This link joins a robot's shoulder (J2) to its elbow (J3). Both axes run along y, J2 at x = z = 0 and J3 at z = 750; the link lies right of y = −105. Sizes in mm.

- J2 reducer: 250 pilot, face y −215. Threads in groups at 30°, 150° and 270°: fifteen M12 at radius 111, 12° apart, and six M16 at radius 86, ±10°. Peak 7,840 N m.
- J3 reducer: 176 pilot, face y −193, eight M16 on an 85 circle, 40° apart from 310°. Peak 2,695 N m.
- Pin holes in the reducers: 10 at radius 105, 90° for J2; 12 at radius 70, 0° for J3. Grease outlets: radius 95, 210° for J2; radius 81, 135° for J3. Angles run from x toward z.
- Round housings to clear: at J2 the turret's barrel, 335 across to y −155, then the reducer's rim, 325 to −175, its screw heads, 316 to −185, and its body, 280 to −209. At J3 the elbow's barrel, 249 to −131, then rim 244 to −146, heads 238 to −156 and body 200 to −188.
- 2 kN hangs beyond J3, at y = 0.
- A 30 mm cable bundle arrives on J2's axis under a cover (face y −268) and leaves on J3's through a 112 spigot (face y −260).
- Buffers strike the rear edge at z 249 (31 kN), both edges at x ±104, z 620 (21 kN), and at x 127, z 167, upward and backward (40 kN).
- 300 yearly.

The load hangs to one side of the link, so it is twisted as well as bent, and leads must run inside. Both call for a closed box. I cast it in ductile iron, lying in sand round a core; 300 a year pays for a pattern and no more.

At mid-length the box is about 198 × 155 mm with 10 mm walls. Its section modulus is some 330 cm³, so even the full 7,840 N m gives about 24 MPa. Ductile iron yields at 250 MPa or more, so the box as a whole has ample margin in bending.

The wall under the rear buffer needs more than that. There 31 kN lands on a 63 mm round in the middle of a plain wall with a clear span of about 130 mm. Reckoned as a plate, a 10 mm wall would see some 190 MPa at its middle if its edges were held fast and 330 MPa if they turned freely; the real edges lie between, so it could yield. I therefore thicken this wall inward to at least 16 mm over its full height, from z 186 to 320, which brings the worse figure down to about 130 MPa.

Each end is a hub with a shallow milled seat, 4 mm deep at J2 and 3 mm at J3, that centres the reducer. Screws pass through from the right, and one pin per joint sets the angle. The leads enter through an 88 × 100 mm window in the outer wall.

Cast pads on both edges take the elbow's buffers, and a lug near J2 takes the forward one. The inner side is hollowed to clear the round housings at both joints.

CAD program (CadQuery, mm):

```python
"""Lower arm."""

import math
import cadquery as cq

DRAFT = 1  # of the sand castings
STOCK = 3  # left on a cast face that is machined
LEAD = 0.5  # lead-in chamfer of seats and shafts
SEAT_PLAY = 0.07  # on the diameter of a bought unit's seat, which is too large for the boring head and is milled round
NOTCH_WIDTH = 5  # of the zero marks
METRIC = {5: (0.8, 5.5, 10), 6: (1, 6.6, 11), 8: (1.25, 9, 14.5), 12: (1.75, 13.5, 20), 16: (2, 17.5, 26)}  # pitch, clearance hole, counterbore


def polar(radius, angle, about=(0, 0)):
    return about[0] + radius * math.cos(math.radians(angle)), about[1] + radius * math.sin(math.radians(angle))


def ring(circle, count, first=0, about=(0, 0)):
    return tuple(polar(circle / 2, first + 360 * k / count, about) for k in range(count))


def disc(d, about=(0, 0)):
    return ((*about, d / 2),)


def oblong(a0, a1, b0, b1, r):
    return (a1 - r, b0 + r, r), (a1 - r, b1 - r, r), (a0 + r, b1 - r, r), (a0 + r, b0 + r, r)


def grown(outline, by):
    return tuple((a, b, r + by) for a, b, r in outline)


def swung(points, angle, to=(0, 0)):
    """Points, or an outline's circles, turned about their origin, which then moves to another place."""
    return tuple((*polar(b, angle + 90, polar(a, angle, to)), *rest) for a, b, *rest in points)


class Screws:
    """A set of screws whose heads face -y. The tapped face is at level, the heads bear grip above it, sunk by sink."""

    def __init__(self, size, length, level, points, grip=0, sink=0, fine=0, port=0):
        self.size = size
        self.level = level
        self.points = points
        self.grip = grip
        self.sink = sink
        self.pitch = fine or METRIC[size][0]  # fine: pitch, if not coarse
        self.thread = length - grip + 2 * self.pitch
        self.drilled = max(port, self.thread + 2 * self.pitch)  # port: depth of a grease way under the thread


SHOULDER = (200, 550)  # J2, ahead of the robot's upright axis J1 and above the floor; the arm's own features are measured from J2
ARM_LENGTH = 750  # J2 to J3
J2_BODY_D, J2_CARRIER_D, J2_OUTPUT = 280, 250, 60  # cycloidal reducer 320E
J3_BODY_D, J3_CARRIER_D, J3_OUTPUT = 200, 176, 62  # cycloidal reducer 110E
CLIP_FOOT = 2
CLIP_REACH = 26
LARGE_BUFFER = (63, 25)
J2_SEAT = -155
BARREL_D = 335
J2_FRONT_BUFFER_X = 251  # from J1; under the barrel; meets the arm's lug
J2_STRIKE = 121.5  # degrees from upright at which the lug lies on that buffer
J2_MARK_X = 94  # ahead of J2, in the turret's lug and the arm's
ARM_PARTING, ARM_WALL, ARM_INNER = -190, 10, -112
ARM_ROWS = [(z, outer, ARM_INNER, -half, half, 24) for z, half, outer in [
    (60, 110, -256), (160, 103, -262), (280, 100, -265), (400, 99, -267), (520, 100, -263), (625, 103, -259), (690, 88, -258), (750, 68, -258)]]
ELBOW_AT = (0, ARM_LENGTH)
SHOULDER_HUB_D, SHOULDER_HUB_SIDES = 335, (-228, -177)
SHOULDER_RIM_D, SHOULDER_RIM_Y, RECESS_D, RECESS_Y = 324, -264, 270, -237
ELBOW_HUB_D, ELBOW_HUB_SIDES = 246, (-212, -160)
NECK_BOSS_D, NECK_Y = 146, -260
ARM_ROOM_SPAN, ARM_CHANNEL, ARM_CHANNEL_SIDES = (186, 610), oblong(-48, 48, 560, ARM_LENGTH, 12), (-248, -215)
ARM_WINDOW = oblong(-44, 44, 190, 290, 24)
TONGUE_Y = -268
TONGUE_FLANGE = oblong(-84, 84, 142, 322, 18)
# Under J2's rear buffer the wall is at least 16 thick: the room ends at this outline (x, y), which has draft to both sides of the parting
REAR_WALL = [(-81, ARM_INNER), (-118, ARM_INNER), (-118, TONGUE_Y), (-81, TONGUE_Y), (-83, ARM_PARTING)]
REAR_WALL_SPAN = (ARM_ROOM_SPAN[0] - 1, 320)
ARM_LUG_Y, J3_PAD_X, FRONT_PAD_X, REAR_PAD_X = -106, 104, 116, -118
J2_LUG_FACE = J2_FRONT_BUFFER_X + LARGE_BUFFER[1] - SHOULDER[0]
ARM_LUGS = [  # outline, sides
    ((*swung([(J2_LUG_FACE + 6, -z, 6) for z in (168, 208)], J2_STRIKE), (122, 196, 6), (86, 196, 6), (86, 160, 6)), (-200, ARM_LUG_Y)),  # J2's forward stop and zero mark
    (((108, 190, 8), (82, 258, 28), (84, 312, 8), (60, 312, 8), (60, 190, 8)), (-198, -116)),  # the swelling behind that lug
    (oblong(80, J3_PAD_X + 1, 592, 646, 4), (-200, -113)),  # the J3 buffers land on these two
    (oblong(-J3_PAD_X - 1, -80, 592, 646, 4), (-200, -113)),
    (oblong(80, FRONT_PAD_X, 528, 562, 8), (-200, -120)),  # front pad
    (oblong(REAR_PAD_X, -80, 590, 650, 8), (-246, -170)),  # rear pad
]
J2_FACE = J2_SEAT - J2_OUTPUT
J3_SEAT = -131
J3_FACE = J3_SEAT - J3_OUTPUT
SCREW_GROUPS = (30, 150, 270)
J2_OUTER_SCREWS = Screws(12, 40, J2_FACE, tuple(polar(111, a + 12 * k) for a in SCREW_GROUPS for k in range(-2, 3)), J2_FACE - RECESS_Y)
J2_INNER_SCREWS = Screws(16, 45, J2_FACE, tuple(polar(86, a + k) for a in SCREW_GROUPS for k in (-10, 10)), J2_FACE - RECESS_Y)
J2_DOWEL = (10, 20, J2_FACE, polar(105, 90))  # diameter, length, level, place
J3_CARRIER_SCREWS = Screws(16, 35, J3_FACE, ring(85, 9, 270, ELBOW_AT)[1:], 12, 11)
J3_DOWEL = (12, 24, J3_FACE, polar(70, 0, ELBOW_AT))
J2_PLUG = Screws(10, 8, RECESS_Y, (polar(95, 210),), fine=1, port=29)
J3_PLUG = Screws(10, 8, ELBOW_HUB_SIDES[0] + 2, (polar(81, 135, ELBOW_AT),), fine=1, port=18)
TONGUE_SCREWS = Screws(6, 16, TONGUE_Y, tuple((x, z) for x in (-71, 71) for z in (162, 302)), 6, 3)
NECK_SCREWS = Screws(5, 12, NECK_Y, ring(128, 4, 45, ELBOW_AT), 3, 5)
ARM_CLIP_SCREW = Screws(6, 12, TONGUE_Y, ((CLIP_REACH, 165),), CLIP_FOOT)
ARM_EARTH_SCREW = Screws(8, 16, TONGUE_Y, ((-34, 165),), 1.6)
J3_BARREL_D = 249


def tangents(outline):
    """The straights of an outline: where the belt leaves each circle and meets the next."""
    straights = []
    for (a0, b0, r0), (a1, b1, r1) in zip(outline, (*outline[1:], outline[0])):
        angle = math.degrees(math.atan2(b1 - b0, a1 - a0) - math.acos((r0 - r1) / math.hypot(a1 - a0, b1 - b0)))
        straights.append((polar(r0, angle, (a0, b0)), polar(r1, angle, (a1, b1))))
    return straights


def drawn(outline):
    """An outline as a wire on the xy plane."""
    if len(outline) == 1:
        a, b, r = outline[0]
        return cq.Wire.makeCircle(r, cq.Vector(a, b, 0), cq.Vector(0, 0, 1))
    straights, edges = tangents(outline), []
    for (start, end), (following, _) in zip(straights, (*straights[1:], straights[0])):
        p, q = cq.Vector(*start), cq.Vector(*end)
        edges.append(cq.Edge.makeLine(p, q))
        if math.dist(end, following) > 1e-6:
            edges.append(cq.Edge.makeTangentArc(q, q - p, cq.Vector(*following)))
    return cq.Wire.assembleEdges(edges)


def prism(outline, start, end, draft=0, edge=0):
    """An outline (x, z) extruded from one level of y to another, narrowing by draft, its far edge rounded."""
    if end > start:  # seen from the other side
        outline = [(a, -b, r) for a, b, r in outline[::-1]]
    body = cq.Workplane("XY").add(drawn(outline)).toPending().extrude(abs(end - start), taper=draft)
    if edge:
        body = body.faces(">Z").edges().fillet(edge)
    return body.rotate((0, 0, 0), (1, 0, 0), -90 if end > start else 90).translate((0, start, 0))


def slab(outline, sides, parting=0, edge=0):
    """A cast body between two levels of y, with draft to both sides of its parting."""
    return prism(outline, parting, sides[0], DRAFT, edge).union(prism(outline, parting, sides[1], DRAFT, edge))


def smooth(rows, count):
    """Rows at even steps, on curves that pass through the given ones and never overshoot them."""
    rates = [[(v - u) / (b[0] - a[0]) for u, v in zip(a, b)] for a, b in zip(rows, rows[1:])]
    slopes = [rates[0], *([2 * p * q / (p + q) if p * q > 0 else 0 for p, q in zip(a, b)] for a, b in zip(rates, rates[1:])), rates[-1]]
    for level in count:
        k = max(n for n in range(len(rows) - 1) if n == 0 or rows[n][0] <= level)
        h = rows[k + 1][0] - rows[k][0]
        t = (level - rows[k][0]) / h
        yield [(1 + 2 * t) * (1 - t) ** 2 * a + t * (1 - t) ** 2 * h * p + t * t * (3 - 2 * t) * b + t * t * (t - 1) * h * q
               for a, b, p, q in zip(rows[k], rows[k + 1], slopes[k], slopes[k + 1])]


def lofted(rows, parting, wall=0, span=None, sections=12):
    """A flowing body along z through rows (level, y0, y1, low, high, corner radius), with draft from its parting in y; with wall, the room in it."""
    start, end = span or (rows[0][0], rows[-1][0])
    lean, wires = math.tan(math.radians(1.5 * DRAFT)), []
    for level, y0, y1, low, high, r in smooth(rows, [start + (end - start) * k / (sections - 1) for k in range(sections)]):
        a, b = lean * (parting - y0 - r), lean * (y1 - r - parting)
        outline = [(parting, low + wall, 0), (y1 - r, low + r + b, r - wall), (y1 - r, high - r - b, r - wall),
                   (parting, high - wall, 0), (y0 + r, high - r - a, r - wall), (y0 + r, low + r + a, r - wall)]
        place = cq.Plane(origin=(0, 0, level), xDir=(0, 1, 0), normal=(0, 0, 1))
        wires.append(drawn(outline).moved(cq.Location(place)))
    return cq.Workplane(obj=cq.Solid.makeLoft(wires))


def seat(d, floor, mouth, about=(0, 0)):
    """A round seat between two levels of y, with a lead-in at its mouth."""
    r, depth, way = d / 2, abs(mouth - floor), math.copysign(1, mouth - floor)
    return (
        cq.Workplane("XY", origin=(about[0], floor, about[1]))
        .polyline([(0, 0), (r, 0), (r, way * (depth - LEAD)), (r + LEAD + 0.1, way * (depth + 0.1)), (0, way * (depth + 0.1))])
        .close()
        .revolve(360, (0, 0, 0), (0, 1, 0))
    )


def bores(points, d, start, end):
    """Round holes at points (x, z), from one level of y to another."""
    return cq.Workplane("XZ", origin=(0, start, 0)).pushPoints(points).circle(d / 2).extrude(start - end)


def tap(body, *sets):
    """Tapped holes, with the drilled hole under the thread."""
    for s in sets:
        body = body.cut(bores(s.points, s.size, s.level - 0.01, s.level + s.thread))
        body = body.cut(bores(s.points, s.size - s.pitch, s.level - 0.01, s.level + s.drilled))
    return body


def drill(body, *sets):
    """Clearance holes, with counterbores where the heads are sunk."""
    for s in sets:
        _, clear, sunk = METRIC[s.size]
        bearing = s.level - s.grip
        body = body.cut(bores(s.points, clear, s.level + 0.01, bearing - 0.01))
        if s.sink:
            body = body.cut(bores(s.points, sunk, bearing, bearing - s.sink - 0.01))
    return body


def ream(body, *pins):
    """Dowel holes; the pins stand half in the piece."""
    for d, length, level, point in pins:
        body = body.cut(bores([point], d, level + 0.01, level - length / 2 - 1))
    return body


skin = lofted(ARM_ROWS, ARM_PARTING, sections=16)
for outline, sides in ARM_LUGS:
    skin = skin.union(slab(outline, sides, ARM_PARTING, edge=4))
skin = (
    skin
    # the inner side stays clear of the turret's barrel and the elbow's
    .cut(prism(disc(BARREL_D + 12), ARM_LUG_Y + 1, SHOULDER_HUB_SIDES[1], DRAFT))
    .cut(prism(oblong(-130, 130, 0, 154, 5), ARM_LUG_Y + 1, SHOULDER_HUB_SIDES[1], DRAFT))
    .cut(prism(disc(J3_BARREL_D + 8, ELBOW_AT), ARM_INNER + 1, ELBOW_HUB_SIDES[1], DRAFT))
    .union(prism(disc(SHOULDER_HUB_D), ARM_PARTING, SHOULDER_HUB_SIDES[1], DRAFT))
    .union(prism(disc(SHOULDER_HUB_D), ARM_PARTING, SHOULDER_HUB_SIDES[0], DRAFT, 4))
    .union(prism(disc(SHOULDER_RIM_D), ARM_PARTING, SHOULDER_RIM_Y, DRAFT, 9))
    .union(prism(disc(ELBOW_HUB_D, ELBOW_AT), ARM_PARTING, ELBOW_HUB_SIDES[1], DRAFT))
    .union(prism(disc(ELBOW_HUB_D, ELBOW_AT), ARM_PARTING, ELBOW_HUB_SIDES[0], DRAFT, 12))
    .union(prism(disc(NECK_BOSS_D, ELBOW_AT), ARM_PARTING, NECK_Y - STOCK, DRAFT))
    .union(prism(grown(TONGUE_FLANGE, 1), TONGUE_Y + 24, TONGUE_Y - STOCK, DRAFT))
    .cut(prism(disc(RECESS_D), TONGUE_Y - STOCK, RECESS_Y - STOCK, 3 * DRAFT, 5))
    .cut(prism(disc(J3_BODY_D + 8, ELBOW_AT), ELBOW_HUB_SIDES[1] + 1, J3_FACE + 3, 2 * DRAFT))
)

rear_wall = (
    cq.Workplane("XY", origin=(0, 0, REAR_WALL_SPAN[0]))
    .polyline(REAR_WALL)
    .close()
    .extrude(REAR_WALL_SPAN[1] - REAR_WALL_SPAN[0])
)
room = (
    lofted(ARM_ROWS, ARM_PARTING, ARM_WALL, ARM_ROOM_SPAN, 8)
    .cut(rear_wall)
    .union(slab(ARM_CHANNEL, ARM_CHANNEL_SIDES, sum(ARM_CHANNEL_SIDES) / 2, edge=4))
    .union(prism(disc(J2_BODY_D + 8), SHOULDER_HUB_SIDES[1] + 1, J2_FACE + 4, 2 * DRAFT))
    .union(prism(ARM_WINDOW, ARM_PARTING, TONGUE_Y - STOCK))
    .union(prism(disc(112 - 2 * STOCK, ELBOW_AT), ARM_CHANNEL_SIDES[1], NECK_Y - STOCK))
)

arm = (
    skin.cut(room)
    # J2 skirt and the carrier seats
    .cut(prism(disc(320), -189, -189 + 13))
    .cut(seat(J2_CARRIER_D + SEAT_PLAY, J2_FACE, J2_FACE + 4))
    .cut(seat(J3_CARRIER_D + SEAT_PLAY, J3_FACE, J3_FACE + 3, ELBOW_AT))
    # zero marks of J2 and J3
    .cut(prism((*disc(NOTCH_WIDTH, (J2_MARK_X, 168)), *disc(NOTCH_WIDTH, (J2_MARK_X, 205))), ARM_LUG_Y - 5, ARM_LUG_Y))
    .cut(prism((*disc(NOTCH_WIDTH, (0, 606)), *disc(NOTCH_WIDTH, (0, 625))), ARM_INNER - 4, ARM_INNER + 1))
    # screw recess
    .cut(prism(disc(RECESS_D - 16), RECESS_Y, RECESS_Y - STOCK - 1))
    # cable cover face
    .cut(prism(grown(TONGUE_FLANGE, 4), TONGUE_Y, TONGUE_Y - STOCK - 1))
    # neck face and seat
    .cut(prism(disc(NECK_BOSS_D + 4, ELBOW_AT), NECK_Y, NECK_Y - STOCK - 1))
    .cut(seat(112, ARM_CHANNEL_SIDES[1], NECK_Y, ELBOW_AT))
    # outlet spot
    .cut(prism(disc(15, J3_PLUG.points[0]), J3_PLUG.level, J3_PLUG.level - 3))
)
arm = drill(arm, J2_OUTER_SCREWS, J2_INNER_SCREWS, J3_CARRIER_SCREWS)
arm = tap(arm, TONGUE_SCREWS, NECK_SCREWS, ARM_CLIP_SCREW, ARM_EARTH_SCREW, J2_PLUG, J3_PLUG)
arm = ream(arm, J2_DOWEL, J3_DOWEL)

result = arm
```
